Caretakers lift a dust bin out of the robot's top by a folding handle. Full, it pulls with 50 N.

Datum: the middle of the pivot line, x sideways, y rearward, z up. The pivots are holes in the bin's side walls, drilled to suit you. Each wall runs from about x 118.5 to 121, and outside it is a groove with free room to x 130.

Folded forward, the handle must lie under the closed lid, whose ribs are 8.5 mm above the pivot line. The front wall comes to within 101 mm of that line. A ledge near the middle of that wall, 88 mm or more ahead and 2 mm below the line, can carry it. A dust bag fills the space from 12 mm below the line, and it has to come out past the raised handle.

There must be room for a gloved hand. The bin gets washed now and then. 2,000 a year.

Only about 10 mm of height is free between ledge and lid, so a moulded grip won't fit but a wire will. I bend it from 4 mm stainless wire, which needs no coating and survives washing. Folded, it lies on the ledge and stays 6.5 mm below the ribs.

The legs stand at x ±114, 2.5 mm inside the walls, and the bar is 96 mm from the pivots. That leaves 3 mm to the front wall and plenty of room for a hand. The upper corners have 20 mm radii, the lower ones 5 mm.

The ends turn outward to x ±126. They spring into the holes and stand 5 mm beyond the walls, enough for a push-on washer that keeps a loaded handle from drawing its legs in.

With 50 N at the middle the bar sees up to 25 × 114 = 2,850 N mm, or 450 MPa. Soft 304 would bend, so the wire must be drawn hard.

The part in build123d (millimetres):

```python
"""Bin handle. A wire bail; its legs spring into the bin's side flutes, where push-on washers keep them while a full bin bows it. It folds forward, clear of the bag."""

from math import hypot
from build123d import *

BAIL_D = 4
BAIL_HALF = 114
BAIL_RISE = 96
BAIL_END = 126
BAIL_RADII = (5, 20)
LEFT = (1, 0, 0)


def facing(at, way):
    """A plane at a point, looking one way; its x lies along the product's x, or along y on the sides."""
    return Plane(at, x_dir=(0, way[0], 0) if abs(way[0]) > 0.9 else (1, 0, 0), z_dir=way)


def polygon(*corners):
    """A face through corners (u, v), or (u, v, radius) where they are rounded."""
    face = Face(Wire.make_polygon([c[:2] for c in corners]))
    for c in (c for c in corners if len(c) > 2 and c[2] > 0):
        face = face.fillet_2d(c[2], [min(face.vertices(), key=lambda v: hypot(v.X - c[0], v.Y - c[1]))])
    return face if face.normal_at().Z > 0 else -face


def disc(d):
    return Face(Wire.make_circle(d / 2))


near_r, far_r = BAIL_RADII
half = polygon((BAIL_END, 0), (BAIL_HALF, 0, near_r), (BAIL_HALF, -BAIL_RISE, far_r), (0, -BAIL_RISE), (0, -2 * BAIL_RISE), (BAIL_END, -2 * BAIL_RISE))
path = Wire([edge for edge in half.edges() if edge.center().Y > -BAIL_RISE - 1 and edge.center().X < BAIL_END - 1])
with BuildPart() as handle:
    sweep(facing((BAIL_END, 0, 0), LEFT) * disc(BAIL_D), path)
    mirror(about=Plane.YZ)

result = handle.part
```
